A servo inside a drone's left outer wing works the aileron through an arm that hangs out of the underside. We need the lid for the hole it is fitted through, 40 a year.

The hole is 84 mm spanwise by 76 mm along the chord. Its centre is the datum, 199.5 mm behind the leading edge, where the chord is 386.5 mm. The wing's section is NACA four-digit, 13% thick with 3% camber, and tapers outboard. Four M3 nuts sit behind the skin on 98 × 56 mm, long side spanwise.

The arm is 5 mm thick and 8 mm wide, with its thickness centred on the datum. It turns about a spanwise axis 8 mm ahead of the datum and about 19 mm above the skin, 20° each way from straight down. A rod runs aft from its end, outside the wing and on the arm's outboard face. Air pressure is about 430 Pa, and water and grit are thrown up on landing.

Air presses on this lid with only about 4 N, so it needs to fit well more than to be strong. The wing's curve and taper make it a slightly twisted shape, and I print it in PA12 at 1.2 mm rather than make a tool for 40 a year.

It lies outside the skin and follows it at 0.2 mm. At 112 × 90 mm with 12 mm corners, it laps the hole by 14 mm at each end and 7 mm along the sides. The four 3.4 mm screw holes fall in the wide laps.

At the lid the arm sweeps about 11.5 mm each way, counting its own width. A slot 8 × 40 mm, centred on the arm 8 mm ahead of the middle, leaves over 8 mm at each end. It is kept narrow to keep grit out, with 1.5 mm on each side of the arm. Play at the screws can take 0.2 mm of that and print error about 0.3 mm, which leaves 1 mm. A 7 mm slot set 0.5 mm outboard would give the arm only 0.5 mm inboard, all of it used up, so the arm could rub or bind.

CAD program (build123d, mm):

```python
"""Port servo cover, drawn in place on the wing: x runs outboard, y aft and z up from the chord plane.
The datum, the centre of the hole, is at x 2401.5 and y 343."""

import math
from build123d import *

FIT = 0.2  # gap between the lid and the skin
SKIRTS = {"pod": 8, "boom": 3}  # the half wing is closed 3 mm further past its chord line than the first of these
THICK_PLY = 6
ROOT_X = 286
ROOT_LEAD = -105
TRAIL_Y = 530
SWEEP = 6.7
WING_FOIL = (0.13, 0.03)
TRAIL_EDGE = 0.6
SERVO_RIB_X = 2385
FLAP_CHORD = 85
HINGE_Z = 8
LUG_PLATE = 5
LINK = 110
BALL_Z = 19
BALL_WIDE = 6
HORN_Z = BALL_Z - BALL_WIDE / 2 - LUG_PLATE / 2  # along the servo's shaft
SERVO_COVER = (112, 90, 1.2)
COVER_SCREWS = (98, 56)
COVER_SHIFT = 8
HINGE_Y = TRAIL_Y - FLAP_CHORD
SERVO_X = SERVO_RIB_X + THICK_PLY / 2


def curve(points):
    return Edge.make_spline([Vector(point) for point in points], parameters=list(range(len(points))))


def under(height, x, y):
    """A place on a lower surface whose z is height(x, y): its own z points down."""
    along, aft = (Vector(u, v, height(x + u, y + v) - height(x, y)) for u, v in ((1, 0), (0, 1)))
    return Plane((x, y, height(x, y)), along + aft, aft.cross(along)).location


def lead_y(x):
    return ROOT_LEAD + (x - ROOT_X) * math.tan(math.radians(SWEEP))


def foil_height(chord, foil, side, u, edge=TRAIL_EDGE):
    """NACA four-digit thickness on a parabolic camber line, at the share u of the chord."""
    half = 5 * foil[0] * (0.2969 * u ** 0.5 - 0.126 * u - 0.3516 * u ** 2 + 0.2843 * u ** 3 - 0.1036 * u ** 4)
    return chord * (4 * foil[1] * u * (1 - u) + side * half) + side * edge * u


def foil_side(lead, chord, foil, side, inset=0, end=None, grow=1, edge=TRAIL_EDGE):
    """y and z of one surface of an aerofoil from its nose to the trailing edge, or to y = end."""
    last = 1 if end is None else (end - lead) / chord
    points = [(lead + inset, 0)]
    for k in range(1, 19):
        u = last * (1 - math.cos(k * math.pi / 36))
        high, ahead, behind = (foil_height(chord, foil, side, v, edge / grow) * grow for v in (u, u * 0.999, u * 1.001))
        turn = math.atan2(behind - ahead, chord * u * 0.002)
        points.append((lead + u * chord + side * inset * math.sin(turn), high - side * inset * math.cos(turn)))
    return points


def half_foil(x, points, side):
    """One surface of an aerofoil as a section at x, bevelled at its end and closed a little past its chord line."""
    row = [Vector(x, y, z) for y, z in points]
    under = -side * (SKIRTS["pod"] + 3)
    base = Wire.make_polygon([row[-1], Vector(x, row[-1].Y + 1.5 * abs(row[-1].Z - under), under), Vector(x, row[0].Y - 0.3, under), row[0]], close=False)
    return Wire([curve(row), *base.edges()])


def wing_body(x0, x1, side, inset):
    """The wing above or below its chord plane between two stations, run out past the trailing edge."""
    return Solid.make_loft([half_foil(x, foil_side(lead_y(x), TRAIL_Y - lead_y(x), WING_FOIL, side, inset, TRAIL_Y + 8), side) for x in (x0, x1)])


def rectangle(x, y, wide, long, radius):
    with BuildSketch() as outline:
        with Locations((x, y)):
            RectangleRounded(wide, long, radius)
    return outline.sketch


def grid(wide, long):
    return [(i * wide / 2, j * long / 2) for i in (1, -1) for j in (1, -1)]


def bore_at(place, d, deep=9):
    """A hole through a thin wall at a seat."""
    return Solid.make_cylinder(d / 2, 2 * deep, Plane(place * Pos(0, 0, -deep)))


M3_HOLE = 3.4
SERVO_AT = (HINGE_Y - LINK, HINGE_Z)
HORN_X = SERVO_X + HORN_Z
SERVO_COVER_AT = (HORN_X, SERVO_AT[0] + COVER_SHIFT)


def cover_seats(height, x, y):
    """Where the screws of a cover pass the lower skin."""
    return [under(height, x + u, y + v) for u, v in grid(*COVER_SCREWS)]


def wing_height(x, y, side=-1):
    chord = TRAIL_Y - lead_y(x)
    return foil_height(chord, WING_FOIL, side, (y - lead_y(x)) / chord)


WING_COVER_SEATS = cover_seats(wing_height, *SERVO_COVER_AT)


def skin_cover(body, seats, x, y, hand=1, arm=True):
    """A lid that is screwed on the lower skin over a window, with a slot for a servo's arm."""
    with BuildPart() as cover:
        add(body(-FIT - SERVO_COVER[2]))
        with BuildSketch(Plane.XY.offset(-1)):
            add(rectangle(x, y, *SERVO_COVER[:2], 12))
            if arm:
                add(rectangle(x, y - COVER_SHIFT, LUG_PLATE + 3, 40, 3), mode=Mode.SUBTRACT)  # 1.5 mm on each side of the arm
        extrude(amount=-40, mode=Mode.INTERSECT)
        add(body(-FIT), mode=Mode.SUBTRACT)
        add([bore_at(place, M3_HOLE) for place in seats], mode=Mode.SUBTRACT)
        if hand < 0:
            mirror(about=Plane.YZ, mode=Mode.REPLACE)
    return cover.part


def wing_cover(seats, x, y, hand, arm):
    return skin_cover(lambda inset: wing_body(x - 80, x + 80, -1, inset), seats, x, y, hand, arm)


result = wing_cover(WING_COVER_SEATS, *SERVO_COVER_AT, 1, True)
```
